The base member of a bench fraction collector; it ties a column to a swing axis. Datum: column axis, x forward, mm.
- Column foot: 31.96 across; three M6 on radius 10, first at 90°; 4 mm dowel at (0,−12).
- Swing-bearing housing: 54 across at (251.4,281.0); four M5 on radius 32, first at 0°; 11 N m tipping.
- Two 56.4 square motors at (67.6,181.3) and (185.0,116.6), turned 208.5° and 248°, removable downward with leads, ±3 adjustment; M4 at ±22/±38.
- Deck, 4.2 screws from below: (62,−10) (12,95) (62,265) (200,10) (160,235) (320,−10) (320,228).
- Lower housing, M4: (26,−6) (26,260) (418,−1) (418,255) (250,−3) (350,250). Its inside at the plate's level: rear x −8.4 with its panel, but −28.8 where y is below 5.8 or above 248.2; sides y −23.8 and 277.8, bulged to radius 41.8 about the swing axis; front x 460.8.
- Guard, M5: (372,−12) (372,23).
- Swing stops, M6: (227.4,223.9) (312.2,269.0).
- Supply carrier, M4: 124 × 106 about (330,90); two screw heads 78 apart.
- Switch bracket, M4: (190.9,256.2) (197.6,243.9). Earth, M4: (220,−10).
- Cable clamps, M3: (152.3,215.7) (141.5,180.3) (198,53.3) (224.3,30) (87,97).
- 5 kg at most; 1,000 yearly.

The distance from column to swing axis decides whether the outlet finds its tube, so one flat plate carries both. It is 6061-T6, 12.7 mm thick and about 4.2 kg. Steel of equal bending stiffness would be 8.8 mm thick and weigh 8.5 kg, beyond the limit.

The outline and the motor windows are laser-cut. The two seats are then milled in one set-up with their screw holes, so the laser's tolerance doesn't reach the axes. The housing gets a 54.05 mm bore right through. The column gets a 32 mm pocket only 2 mm deep, which leaves 10.7 mm of plate under its three screws. The plate's rear edge steps in to 6 mm behind the column's axis, to clear the lower housing's rear wall, and cuts away about a tenth of this pocket; all three screw heads still bear on whole plate.

Each motor window is 66 × 60 mm: a 56.4 mm motor passes it and still has its 3 mm of adjustment either way. A narrow tail on the window lets the lead follow. The thickness also gives the M4 to M6 threads full depth without inserts. A rounded lobe carries the plate round the swing housing.

The model, in CadQuery:

```python
"""Chassis. The origin lies on the bench under the column, and z runs upward."""

import math
import cadquery as cq


def polar(radius, degrees, about=(0, 0)):
    return about[0] + radius * math.cos(math.radians(degrees)), about[1] + radius * math.sin(math.radians(degrees))


def tan(degrees):
    return math.tan(math.radians(degrees))


def bolt_circle(radius, count, first=0):
    return [polar(radius, first + 360 * k / count) for k in range(count)]


def rectangle_of(half_x, half_y):
    return [(-half_x, -half_y), (half_x, -half_y), (half_x, half_y), (-half_x, half_y)]


def turned_by(points, degrees, about=(0, 0)):
    return [polar(y, degrees + 90, polar(x, degrees, about)) for x, y in points]


HEAD_ANGLE, HEAD_REACH = 45, 227            # delivery arm: column axis to the guide block
ROD_SET_BACK = 5
BLOCK_AT = polar(HEAD_REACH, HEAD_ANGLE)
OUTLET = (BLOCK_AT[0] - ROD_SET_BACK, BLOCK_AT[1])
ARM_LENGTH = 154
ARM_AT_OUTLET = -128.5
J1 = polar(-ARM_LENGTH, ARM_AT_OUTLET, OUTLET)      # the outlet lies on the circle of the table's centre
SWING_RANGE = (-80, 1)
MID_Y = 127
DECK_SCREWS = [(62, -10), (12, 95), (62, 265), (200, 10), (160, 235), (320, -10), (320, 228)]
BULGE_R, BULGE_RUN = 46, 76
TOWERS = [(26, -6), (26, 260), (418, -1), (418, 255), (250, -3), (350, 250)]
CHASSIS_TOP, CHASSIS_T = 82.2, 12.7
CHASSIS_LOW = CHASSIS_TOP - CHASSIS_T
CHASSIS_FRONT, CHASSIS_HALF, CHASSIS_LOBE = 432, 148, 40
SUPPLY_AT = (330, 90)
SUPPLY_SCREWS = [(-39, 0), (39, 0)]
CARRIER_SCREWS = rectangle_of(62, 53)
EARTH_AT = (220, -10)
CHASSIS_CLAMPS = {"home before belt": (146, 218, 250, 5), "home past belt": (135, 182, 255, 5), "24 V": (198, 60, 180, 5), "mains top": (232, 30, 90, 7), "harness top": (78, 97, 270, 9.5)}
CLAMP_REACH = 4.2


def clamp_screws(clamps, side):
    return [polar(bore / 2 + CLAMP_REACH, way + 90 * side, (x, y)) for x, y, way, bore in clamps.values()]


PITCH = 3
MOTOR_TEETH = 15
WHEEL_TEETH = 70


def centre_distance(belt):
    free, step = belt - PITCH * (WHEEL_TEETH + MOTOR_TEETH) / 2, (WHEEL_TEETH - MOTOR_TEETH) * PITCH / math.pi
    return (free + math.sqrt(free ** 2 - 2 * step ** 2)) / 4


SWING_BELT = 549
SWING_BELT_WAY = 208.5
TURN_BELT = 486
TURN_BELT_WAY = 248
SWING_MOTOR = polar(centre_distance(SWING_BELT), SWING_BELT_WAY, J1)
TURN_MOTOR = polar(centre_distance(TURN_BELT), TURN_BELT_WAY, J1)
MOTOR_PLATE_SCREWS = rectangle_of(22, 38)
MOTOR_WINDOW = [(-33, 30, 5), (33, 30, 5), (33, 7, 3), (50, 7, 5)]      # one half; motor and lead come out through it together
STOP_LEVER_WAY, STOP_R, STOP_BEYOND = 337.5, 62, 10.3       # a buffer stands this angle beyond the lever's middle at each end of the swing
STOP_WAYS = (STOP_LEVER_WAY + SWING_RANGE[0] - STOP_BEYOND, STOP_LEVER_WAY + SWING_RANGE[1] + STOP_BEYOND)
BUFFERS = [polar(STOP_R, way, J1) for way in STOP_WAYS]
HOME_R = 49
HOME_FOOT_SCREWS = [(HOME_R + 16, -7), (HOME_R + 16, 7)]
HOUSING_SCREWS = bolt_circle(32, 4)
DOWEL_TIGHT = 3.97
CORE_FOOT = CHASSIS_TOP - 2
CORE_SCREWS = bolt_circle(10, 3, 90)
CORE_DOWEL = (0, -12)
BRACKET_SCREWS = [(372, -12), (372, 23)]
THREAD_PITCH = {2: 0.4, 2.5: 0.45, 3: 0.5, 4: 0.7, 4.826: 0.794, 5: 0.8, 6: 1}
TAP_DRILL = {2: 1.6, 2.5: 2.05, 3: 2.5, 4: 3.3, 4.826: 4.1, 5: 4.2, 6: 5}


def slab(corners):
    """A block as thick as the chassis, with a closed outline through (x, y, corner radius)."""
    body = cq.Workplane("XY", origin=(0, 0, CHASSIS_LOW)).polyline([c[:2] for c in corners]).close().extrude(CHASSIS_T)
    for x, y, radius in corners:
        corner = cq.selectors.NearestToPointSelector((x, y, CHASSIS_LOW + CHASSIS_T / 2))
        body = body.edges(corner).fillet(radius)
    return body


def tapped_hole(size, depth, point=140):
    """A blind thread running upward, with the tap drill running on for three pitches and ending in the drill's point."""
    drill = TAP_DRILL[size]
    end = depth + 3 * THREAD_PITCH[size]
    tip = end + drill / 2 / tan(point / 2)
    return (
        cq.Workplane("XZ")
        .polyline([(0, 0), (size / 2, 0), (size / 2, depth), (drill / 2, depth), (drill / 2, end), (0.01, tip), (0, tip)])
        .close()
        .revolve(360, (0, 0, 0), (0, 1, 0))
    )


def motor_places():
    return [(SWING_MOTOR, SWING_BELT_WAY), (TURN_MOTOR, TURN_BELT_WAY)]


CHASSIS_M4 = TOWERS + [EARTH_AT] + turned_by(CARRIER_SCREWS, 0, SUPPLY_AT) + turned_by(HOME_FOOT_SCREWS, SWING_BELT_WAY, J1) + [p for at, way in motor_places() for p in turned_by(MOTOR_PLATE_SCREWS, way, at)]
CHASSIS_THREADS = {4: CHASSIS_M4, 5: BRACKET_SCREWS, 6: BUFFERS}
CHASSIS_CLEAR = {4.5: DECK_SCREWS, 5.5: turned_by(HOUSING_SCREWS, 0, J1), 6.6: CORE_SCREWS, 8: turned_by(SUPPLY_SCREWS, 0, SUPPLY_AT)}


def chassis_blank():
    """The plate as the laser leaves it."""
    near, far, reach = MID_Y - CHASSIS_HALF, MID_Y + CHASSIS_HALF, CHASSIS_LOBE / math.cos(math.asin(BULGE_R / BULGE_RUN))
    run = (J1[1] + reach - far) / tan(math.degrees(math.asin(BULGE_R / BULGE_RUN)))
    plate = slab([(-22, near, 16), (CHASSIS_FRONT, near, 12), (CHASSIS_FRONT, far, 12), (J1[0] + run, far, 20), (J1[0], J1[1] + reach, CHASSIS_LOBE),
                  (J1[0] - run, far, 20), (-6, far, 12), (-6, 3, 3), (-22, 3, 4)])
    window = slab(MOTOR_WINDOW + [(x, -y, r) for x, y, r in MOTOR_WINDOW[::-1]])
    for at, way in motor_places():
        plate = plate.cut(window.rotate((0, 0, 0), (0, 0, 1), way).translate((at[0], at[1], 0)))
    return plate.pushPoints([J1]).circle(51 / 2).cutBlind(CHASSIS_T)


plate = chassis_blank()
plate = plate.pushPoints([J1]).circle(54.05 / 2).cutBlind(CHASSIS_T)
plate = plate.cut(cq.Workplane("XY", origin=(0, 0, CORE_FOOT)).circle(32 / 2).extrude(CHASSIS_TOP - CORE_FOOT))
plate = plate.pushPoints([CORE_DOWEL]).circle(DOWEL_TIGHT / 2).cutBlind(CHASSIS_T)
for d, points in [*CHASSIS_THREADS.items(), *CHASSIS_CLEAR.items()]:
    plate = plate.pushPoints(points).circle(d / 2).cutBlind(CHASSIS_T)

clamp_thread = tapped_hole(3, 8)
for x, y in clamp_screws(CHASSIS_CLAMPS, 1):
    plate = plate.cut(clamp_thread.translate((x, y, CHASSIS_LOW)))

result = plate
```
